Last gear and output shaft of a hobby servo. Z = 0 is its underside.
- Horn: standard 25-tooth, 5.9 mm spline, tip at Z 18.0; 2.6 mm thread-forming screw. Load 0.61 N m and 61 N sideways.
- Driving pinion: 10 teeth, module 0.55, 20°, shift +0.25, centre distance 11.0, Z 0–5.7. Reduction 3:1.
- Lower bearing: fixed post 5.24 mm, top Z 4.0; thrust collar 7.6 mm at Z −0.1.
- Upper bearing: bush, bore 6.03, Z 9.3–11.2; a 6 × 1.2 mm seal ring above.
- Turns a 3 mm sensor shaft, 2.0 across flats, Z 4.0–7.8, without lost motion.
- Fixed stops 68° either side of the pinion's direction, from radius 5.1 outward, above Z 5.7; it must meet them at ±95°.
- Room: 17.6 mm diameter; toward the pinion only 3.5 mm radius at Z 5.7–9.1.
- Up to 50 °C; 100,000 a year.

Gear, shaft and spline are one moulding, so no joint has to carry the torque. PBT-GF30 is strong enough at the tooth root and takes up little water, which keeps the bearing fit.

The wheel has 30 teeth and a 5.4 mm face. It is 17.2 mm across, at least 0.1 mm clear of its room all round. Coring from below leaves a 1.7 mm web and a rim of about 1.4 mm under the teeth.

Above the wheel the shaft is 6.6 mm, which just clears the neighbouring wheel. The journal is 5.97 mm, 0.06 less than the bush. A short cone at the spline's foot leads the seal ring on. At the spline's foot, with the 2.2 mm screw hole, shear is 610 N mm / 30 mm³, or 20 MPa.

A lug 34° wide, opposite the pinion, meets the stops at 180 − 68 − 17 = 95°. Four small ribs in the keyway grip the sensor's flats. Teeth, journal and spline lie in one mould half, so no parting line crosses the seal.

The part in build123d (millimetres):

```python
"""Output gear. Z = 0 is its underside; the constants ending in _Z are heights in the servo's case, where that underside lies at OUTPUT_Z."""

import math
from collections import namedtuple
from build123d import *

DECK_Z = 21.5
TIP_Z = 43.2
DRAFT = 1
CORE_DRAFT = 0.6
CORE_R = 0.4
LEAD_IN = 0.3
Stage = namedtuple("Stage", "pinion wheel module face shift addendum depth")
STAGES = [Stage(13, 59, 0.25, 1, 0.35, 1, 2.25), Stage(11, 49, 0.3, 1.8, 0.35, 1, 2.25),
          Stage(9, 36, 0.4, 3.4, 0.25, 0.9, 2), Stage(10, 30, 0.55, 5.4, 0.25, 0.9, 2)]
PRESSURE_ANGLE, BACKLASH, ROUND_ROOT = 20, 0.04, 0.45  # backlash of each mesh; height of the root's arc in modules
END_PLAY = 0.1
WHEEL_GAP = 0.3
FIRST_Z = DECK_Z + WHEEL_GAP
SECOND_Z = FIRST_Z + STAGES[0].face + WHEEL_GAP
OUTPUT_Z = SECOND_Z + STAGES[1].face + WHEEL_GAP
CRUSH, CRUSH_RIB_R = 0.06, 0.25  # the key's ribs bite half of CRUSH into each of the sensor's flats; radius of the ribs
OUTPUT_RIM_D = 12.2
WEB = 1.7
SPLINE_TEETH, SPLINE_D, SPLINE_ROOT_D, SPLINE_L, SPLINE_RUN_OUT = 25, 5.9, 5.4, 4.7, 0.6
SPLINE_TAPER = 0.05  # over size at the foot and under it at the tip: the mould's least draft, on which the horn wedges snug
SPLINE_CREST, SPLINE_FOOT = 0.25, 0.8  # a tooth's widths, as shares of the pitch
HORN_HOLE_D, HORN_HOLE_L = 2.2, 7  # for a 2.6 mm thread-forming horn screw
BUSH_BORE = 6.03
BUSH_Z = 34.5
BUSH_PLAY = 0.06  # the bore is sized over, since it closes when the bush is pressed in and the journal grows when warm
JOURNAL_D = BUSH_BORE - BUSH_PLAY
THRUST_D = 6.6
LUG_ANGLE = 34
LUG_R = (5.1, 7.3)
LUG_H = 2.2
POST_BORE = 5.3
POST_TOP_Z = 29.2
HUB_D = 7.6
POT_SHAFT_D = 3
POT_FLATS = 2
POT_SHAFT_TOP_Z = 33
KEY_PLAY, KEY_RIB_PITCH = 0.15, 1.3


def level(z):
    return Plane.XY.offset(z)


def polar(radius, degrees):
    return radius * math.cos(math.radians(degrees)), radius * math.sin(math.radians(degrees))


def gear_outline(stage, teeth, shift, z, turn=0):
    """Involute teeth with fully rounded roots at height z, the first one `turn` degrees from +X."""
    pressure = math.radians(PRESSURE_ANGLE)
    base = stage.module * teeth / 2 * math.cos(pressure)
    tip = stage.module * (teeth / 2 + stage.addendum + shift)
    root = tip - stage.depth * stage.module
    foot = root + ROUND_ROOT * stage.module
    involute = lambda angle: math.tan(angle) - angle
    at_base = (math.pi / 2 + 2 * shift * math.tan(pressure) - BACKLASH / 2 / stage.module) / teeth + involute(pressure)
    half = lambda r: math.degrees(at_base - involute(math.acos(min(base / r, 1))))
    start = max(base, foot)
    radii = [start + (tip - start) * (k / 4) ** 1.5 for k in range(5)]
    with BuildSketch(level(z)) as outline:
        with BuildLine():
            for k in range(teeth):
                middle, pitch = turn + 360 * k / teeth, 360 / teeth
                for side in (-1, 1):
                    Spline([polar(r, middle + side * half(r)) for r in radii])
                    if foot < base:
                        Line(polar(foot, middle + side * half(base)), polar(base, middle + side * half(base)))
                ThreePointArc(polar(tip, middle - half(tip)), polar(tip, middle), polar(tip, middle + half(tip)))
                ThreePointArc(polar(foot, middle + half(start)), polar(root, middle + pitch / 2), polar(foot, middle + pitch - half(start)))
        make_face()
    return outline.sketch


def wheel_outline(stage, z):
    return gear_outline(stage, stage.wheel, -stage.shift, z)


def sector(inner, outer, start, end, z, x=0):
    """A part of a ring about (x, 0), between two angles."""
    with BuildSketch(level(z).shift_origin((x, 0, z))) as outline:
        with BuildLine():
            for radius in (inner, outer):
                CenterArc((0, 0), radius, start, end - start)
            for angle in (start, end):
                Line(polar(inner, angle), polar(outer, angle))
        make_face()
    return outline.sketch


def turned(points, x=0, y=0):
    """A solid of revolution about the upright through (x, y), from (diameter, z) pairs."""
    with BuildPart() as solid:
        with BuildSketch(Plane.XZ.shift_origin((x, 0, 0)).offset(-y)):
            Polygon((0, points[0][1]), *[(d / 2, z) for d, z in points], (0, points[-1][1]), align=None)
        revolve(axis=Axis((x, y, 0), (0, 0, 1)))
    return solid.part


def socket(d, mouth_z, end_z, x=0, y=0, lead=LEAD_IN):
    """A hole with a lead-in at its mouth."""
    return turned([(d + 2 * lead, mouth_z), (d, mouth_z + math.copysign(lead, end_z - mouth_z)), (d, end_z)], x, y)


def ring_pocket(hub_d, rim_d, mouth_z, floor_z):
    """The drafted, round-cornered recess between a wheel's hub and its rim."""
    lean = abs(floor_z - mouth_z) * math.tan(math.radians(1.5 * DRAFT))
    with BuildPart() as recess:
        with BuildSketch(Plane.XZ) as section:
            Polygon((hub_d / 2, mouth_z), (rim_d / 2, mouth_z), (rim_d / 2 - lean, floor_z), (hub_d / 2 + lean, floor_z), align=None)
            fillet(section.vertices().filter_by(lambda v: abs(v.Y - floor_z) < 1e-6), CORE_R)
        revolve(axis=Axis.Z)
    return recess.part


def keyed(d, flats, z):
    with BuildSketch(level(z)) as outline:
        Circle(d / 2)
        Rectangle(2 * d, flats, mode=Mode.INTERSECT)
    return outline.sketch


def spline_outline(z, less):
    """V serrations, `less` smaller and thinner than at half height."""
    crest, foot = SPLINE_CREST - less / 2, SPLINE_FOOT - less / 2
    tooth = ((SPLINE_ROOT_D, -foot), (SPLINE_D, -crest), (SPLINE_D, crest), (SPLINE_ROOT_D, foot))
    with BuildSketch(level(z)) as outline:
        Polygon(*[polar((d - less) / 2, 360 * (k + share / 2) / SPLINE_TEETH) for k in range(SPLINE_TEETH) for d, share in tooth], align=None)
    return outline.sketch


face, collar, tip = STAGES[3].face, BUSH_Z - END_PLAY - OUTPUT_Z, TIP_Z - OUTPUT_Z
post, key = POST_TOP_Z + WHEEL_GAP - OUTPUT_Z, POT_SHAFT_TOP_Z - POST_TOP_Z
with BuildPart() as gear:
    # spline with a chamfered tip; it runs out in a cone that leads the shaft ring onto the journal
    loft([spline_outline(tip - SPLINE_L, -SPLINE_TAPER), spline_outline(tip, SPLINE_TAPER)], ruled=True)
    add(turned([(THRUST_D, 0), (THRUST_D, tip - 0.8), (SPLINE_ROOT_D - 0.2, tip)]), mode=Mode.INTERSECT)
    add(turned([(THRUST_D + 0.1, face), (THRUST_D, collar), (JOURNAL_D, collar), (JOURNAL_D, tip - SPLINE_L),
                (SPLINE_ROOT_D - 0.1, tip - SPLINE_L + SPLINE_RUN_OUT)]))
    add(socket(HORN_HOLE_D, tip, tip - HORN_HOLE_L, lead=0.2), mode=Mode.SUBTRACT)
    # wheel cored from below, with its stop lug
    extrude(wheel_outline(STAGES[3], 0), face)
    extrude(sector(*LUG_R, 180 - LUG_ANGLE / 2, 180 + LUG_ANGLE / 2, face), LUG_H)
    add(ring_pocket(HUB_D, OUTPUT_RIM_D, 0, face - WEB), mode=Mode.SUBTRACT)
    # bearing on the deck's post; the potentiometer's key, with four light ribs against lost motion
    add(socket(POST_BORE, 0, post, lead=0.2), mode=Mode.SUBTRACT)
    extrude(keyed(POT_SHAFT_D + KEY_PLAY, POT_FLATS + KEY_PLAY, post), key, taper=CORE_DRAFT, mode=Mode.SUBTRACT)
    with BuildSketch(level(post + key / 2)):
        with GridLocations(KEY_RIB_PITCH, POT_FLATS + 2 * CRUSH_RIB_R - CRUSH, 2, 2):
            Circle(CRUSH_RIB_R)
    extrude(amount=key / 2)

result = gear.part
```
